Needed: the large wheel of the second gear stage in a milling head that cuts the inside of rings. Positions along its axis are from the cutter's middle plane.

- It is driven by a pinion of 21 teeth, module 6, teeth from -175 to -85, at a centre distance of 243.
- It also drives a small oil pump's pinion, teeth from -112 to -88.
- Shaft: 43 involute splines, module 2, 90 outside. Along it the wheel fills the space between a bearing's inner ring at -195.75 and a spacer at -76.
- Torque: 3,650 N m, with shocks from the cutter's teeth.
- Room: case wall at -197; wall of the cutter's pocket at -70; front cover 195 from the axis.
- Lubricated by sprayed oil, two shifts a day.
- Yearly number: six.

Centre distance and module give 2 x 243 / 6 - 21 = 60 teeth. The tip circle is 372, which leaves about 9 mm to the front cover. The pocket's wall stands beside the wheel, so the teeth end at -85, 15 short of it, and are 90 wide like the pinion's.

The tooth force is 3,650 / 0.18 = 20.3 kN. At the root that makes 20,300 / (90 x 6) x 2.3 = 86 MPa, but the flanks take shocks for years, so the wheel is 16MnCr5: turned, hobbed, case-hardened and ground.

The hub is 113 across and 119.75 long, longer than the teeth on both sides. It thus spaces the wheel between bearing and spacer, and the splines, broached right through, carry over its full length: 85 kN / (43 x 3 x 120) = 5.5 MPa.

Between hub and rim the disc stays solid; nothing here asks for a lighter wheel.

The part in build123d (millimetres):

```python
"""Third wheel."""

import math
from build123d import *

def row(first, last, count):
    return [first + (last - first) * k / (count - 1) for k in range(count)]


def both(half):
    return (-half, half)


CUT = Mode.SUBTRACT
SIDES = (-1, 1)
EAST = (1, 0, 0)
NORTH = (0, 1, 0)
UP = (0, 0, 1)
KEYWAY = {24: (8, 4, 3.3), 32: (10, 5, 3.3), 35: (10, 5, 3.3), 42: (12, 5, 3.3), 55: (16, 6, 4.3), 80: (22, 9, 5.4), 100: (28, 10, 6.4)}  # DIN 6885: width, depth in shaft, in hub
SPLINE_MODULE = 2
KEY_CORNER = 0.76
LEAD_IN, SHOULDER_R = 1, 1  # on turned edges; in the corners of hardened pieces
TAPER = {30208: (40, 80, 19.75, 18, 16, 0.42), 30210: (50, 90, 21.75, 20, 17, 0.54), 30212: (60, 110, 23.75, 22, 19, 0.9), 30216: (80, 140, 28.25, 26, 22, 1.6), 30220: (100, 180, 37, 34, 29, 3.7),
         30313: (65, 140, 36, 33, 28, 2.4), 32310: (50, 110, 42.25, 40, 33, 1.9)}
PRESSURE_ANGLE = math.radians(20)
HOB_TIP = 0.2
STAGES = ((5, 20, 66), (6, 21, 60), (8, 19, 25))  # module and teeth; the last stage runs through an idler of 25
STAGE_Y = (both(35), (-175, -85), (88, 178))
HEAD_Y = 330
NOSE_Y = 250
SHAFT_D = 80
CAP_DEEP = 26
UPPER_SEAT, LOWER_SEAT = (half - CAP_DEEP - TAPER[30216][2] for half in (HEAD_Y, NOSE_Y))  # the inner rings bear here
CUTTER_HUB = 76
THIRD_SPLINES = 43


def outline(corners):
    """A face through the corners (u, v), or (u, v, radius) where they are rounded."""
    points, ends = [Vector(*corner[:2]) for corner in corners], []
    for k, corner in enumerate(corners):
        here, radius = points[k], corner[2] if len(corner) > 2 else 0
        back, ahead = (points[k - 1] - here).normalized(), (points[(k + 1) % len(points)] - here).normalized()
        half = math.radians(back.get_angle(ahead)) / 2
        reach = radius / math.tan(half)
        ends.append((here + back * reach, here + (back + ahead).normalized() * (radius / math.sin(half) - radius) if radius else None, here + ahead * reach))
    edges = []
    for k, (start, middle, end) in enumerate(ends):
        if (start - ends[k - 1][2]).length > 1e-6:
            edges.append(Edge.make_line(ends[k - 1][2], start))
        if middle is not None:
            edges.append(Edge.make_three_point_arc(start, middle, end))
    return Face(Wire(edges))


def oblong(us, vs, radius=0):
    return [(us[0], vs[0], radius), (us[1], vs[0], radius), (us[1], vs[1], radius), (us[0], vs[1], radius)]


def prism(axis, section, span, mode=Mode.ADD):
    """Extrudes a section along "x" (drawn in y, z), "y" (x, z) or "z" (x, y) over the span."""
    low, high = sorted(span)
    plane, way = {"x": (Plane.YZ.offset(low), EAST), "y": (Plane.XZ.offset(-low), NORTH), "z": (Plane.XY.offset(low), UP)}[axis]
    add(Solid.extrude(plane * (outline(section) if isinstance(section, list) else section), Vector(way) * (high - low)), mode=mode)


def turned(profile, mode=Mode.ADD):
    """Revolves a profile (radius, z) about z."""
    add(Solid.revolve(Plane.XZ * outline(profile), 360, Axis.Z), mode=mode)


def stepped(start, *steps, hole=0):
    """A shaft or sleeve along z from start, in steps (diameter, z of its end)."""
    profile = [(hole / 2, start)]
    for d, end in steps:
        profile += [(d / 2, profile[-1][1]), (d / 2, end)]
    turned([*profile, (hole / 2, profile[-1][1])])


def turned_edges(piece, inner):
    """The full circles about z: the corners at its shoulders, or its outer edges."""
    return [edge for edge in piece.edges().filter_by(GeomType.CIRCLE) if edge.is_closed and edge.arc_center.cross(Vector(UP)).length < 1e-6 and edge.is_interior == inner]


def lead_ins(piece):
    chamfer(turned_edges(piece, False), LEAD_IN)


def hub_keyway(d, span):
    """Toward +y, DIN 6885."""
    prism("z", oblong(both(KEYWAY[d][0] / 2), (0, d / 2 + KEYWAY[d][2]), KEY_CORNER), span, CUT)


def spline_d(splines):
    """The hub's bore and the shaft's outside."""
    return SPLINE_MODULE * (splines - 1), SPLINE_MODULE * (splines + 2)


def hub_splines(splines):
    return gear_section(SPLINE_MODULE, splines, 0, 1.2)


def flank_angle(r, pitch, teeth, backlash):
    """Half the angle that an involute tooth takes up at that radius."""
    roll = math.acos(min(pitch * math.cos(PRESSURE_ANGLE) / r, 1))
    return math.pi / teeth / 2 - backlash / pitch / 2 + math.tan(PRESSURE_ANGLE) - PRESSURE_ANGLE - math.tan(roll) + roll


def gear_section(module, teeth, backlash, addendum=1, dedendum=1.25, fine=False):
    """Involute teeth with the root that a hob's rounded tip leaves, the first on +x. On fine teeth, root and flank are an arc each."""
    pitch, step, angle, nose = module * teeth / 2, 2 * math.pi / teeth, PRESSURE_ANGLE, HOB_TIP * module
    tip, deep = pitch + addendum * module, dedendum * module - nose
    corner = step * pitch / 4 + backlash / 2 - deep * math.tan(angle) - nose / math.cos(angle)

    def on_root(slope):
        rolled = deep / math.tan(slope)
        along, out = rolled + nose * math.cos(slope), pitch - deep - nose * math.sin(slope)
        return math.hypot(along, out), step / 2 - math.atan2(along, out) + (rolled - corner) / pitch

    def point(r, turn):
        return Vector(r * math.cos(turn), r * math.sin(turn))

    def flank(through, way):
        return [Edge.make_three_point_arc(*[through[k] for k in arc[::way]]) for arc in ((0, 3, 5), (5, 9, 13))[::way]] if fine else [Edge.make_spline(through[::way])]

    side, edges = [on_root(angle + (math.pi / 2 - angle) * share ** 2) for share in row(1, 0, 7)[:-1]], []
    side += [(r, flank_angle(r, pitch, teeth, backlash)) for r in row(side[-1][0], tip, 9)[1:]]
    root, foot = side[0]
    for here in row(0, 2 * math.pi - step, teeth):
        rising, falling = ([point(r, here + way * half) for r, half in side] for way in SIDES)
        edges += [*flank(rising, 1), Edge.make_three_point_arc(rising[-1], point(tip, here), falling[-1]), *flank(falling, -1),
                  Edge.make_three_point_arc(falling[0], point(root, here + step / 2), point(root, here + step - foot))]
    return Face(Wire(edges))


def spur_teeth(module, teeth, span, hub):
    """A toothed rim round a hub or shaft, from that diameter outward."""
    prism("z", Face(gear_section(module, teeth, 0.03 * module).outer_wire(), [Wire.make_circle(hub / 2)]), span)


def hub_gear(module, teeth, face, hub, d=SHAFT_D, splines=0):
    """Its bore has so many splines, or else a keyway."""
    d = spline_d(splines)[0] if splines else d
    boss = d + (29 if splines else 26)
    with BuildPart() as gear:
        stepped(hub[0], (boss, hub[1]), hole=0 if splines else d)
        lead_ins(gear)
        spur_teeth(module, teeth, face, boss - 13)
        fillet([edge for edge in gear.edges().filter_by(GeomType.CIRCLE).filter_by_position(Axis.Z, *face) if edge.is_closed and abs(edge.radius - boss / 2) < 1e-6], SHOULDER_R)
        if splines:
            prism("z", (hub_splines(splines) + Face(Wire.make_circle(d / 2))).face(), hub, CUT)
        else:
            hub_keyway(d, hub)
    return gear.part


result = hub_gear(*STAGES[1][::2], STAGE_Y[1], (-LOWER_SEAT, -CUTTER_HUB), splines=THIRD_SPLINES)
```
